Design the mouth of the drum that holds a robot's wheel drive. Sixty a year.

Datum is the drum's open end, z outward. The drum is weldable aluminium tube, 180 mm outside with a 5 mm wall. The drive slides in from outside. Its pilot is 159.8 mm across and carries an O-ring of 2.5 mm cord between z = 3 and 6.4. Its flange, 218 mm across and 12 mm thick, seats at z = 10 and is held by eight M8 × 25 screws on a 200 mm circle.

The wheel's load, 1.8 kN and twice that in ruts, acts 11 mm outside the flange's seat. A side slip adds a 330 N m tilting moment, and the drive reacts with up to 400 N m about the axis. Mud and wash water must stay out.

Welding will pull this ring out of round, yet it must locate the drive and seal on an O-ring. So I turn it from thick 6061-T6 tube with stock on bore and face, weld it on, and only then finish both and tap the holes.

A recess of 180.3 mm, 4 mm deep, slips over the drum and centres the ring for welding. The finished bore is 160 mm, 0.2 mm over the pilot, with a 1 mm chamfer that leads the O-ring in.

The ring is 218 mm across, like the flange, and 14 mm thick in all. The M8 threads run right through, so the screws' 13 mm of reach is all used. At about 16 kN a screw, friction holds 8 × 16 × 0.15 × 0.1 m = 1.9 kN m, against 0.4 from the drive.

The model, in FreeCAD:

```python
"""Drum ring. z runs outward from the drum's inner end, so the drum's open end, the brief's datum, lies at z = 254."""

import math
import FreeCAD as App
import Part
from FreeCAD import Vector

DRUM_D = 180
DRUM_END = 254
RING_D, RING_BORE, RING_PCD, RING_BACK, RING_FACE = 218, 160, 200, 250, 264


def way(degrees):
    return Vector(math.cos(math.radians(degrees)), math.sin(math.radians(degrees)), 0)


def ring(pcd, count, first=0):
    return [(p.x, p.y) for p in (way(first + 360 * k / count) * (pcd / 2) for k in range(count))]


def holes(shape, z, points, d, depth):
    """Cuts holes from the level z upward."""
    return shape.cut([Part.makeCylinder(d / 2, depth, Vector(x, y, z)) for x, y in points])


def turned(profile):
    """Revolves corners (radius, z) about Z."""
    corners = [Vector(r, 0, z) for r, z in profile]
    face = Part.Face(Part.makePolygon(corners + corners[:1]))
    return face.revolve(Vector(0, 0, 0), Vector(0, 0, 1), 360)


DRUM_RING = [(DRUM_D / 2 + 0.15, RING_BACK), (RING_D / 2 - 1, RING_BACK), (RING_D / 2, RING_BACK + 1), (RING_D / 2, RING_FACE), (RING_BORE / 2 + 1, RING_FACE), (RING_BORE / 2, RING_FACE - 1), (RING_BORE / 2, DRUM_END), (DRUM_D / 2 + 0.15, DRUM_END)]
RING_HOLES = ring(RING_PCD, 8, 22.5)


def make_drum_ring():
    part = turned(DRUM_RING)
    return holes(part, RING_BACK, RING_HOLES, 8, 20)


result = make_drum_ring()
Part.show(result)
```
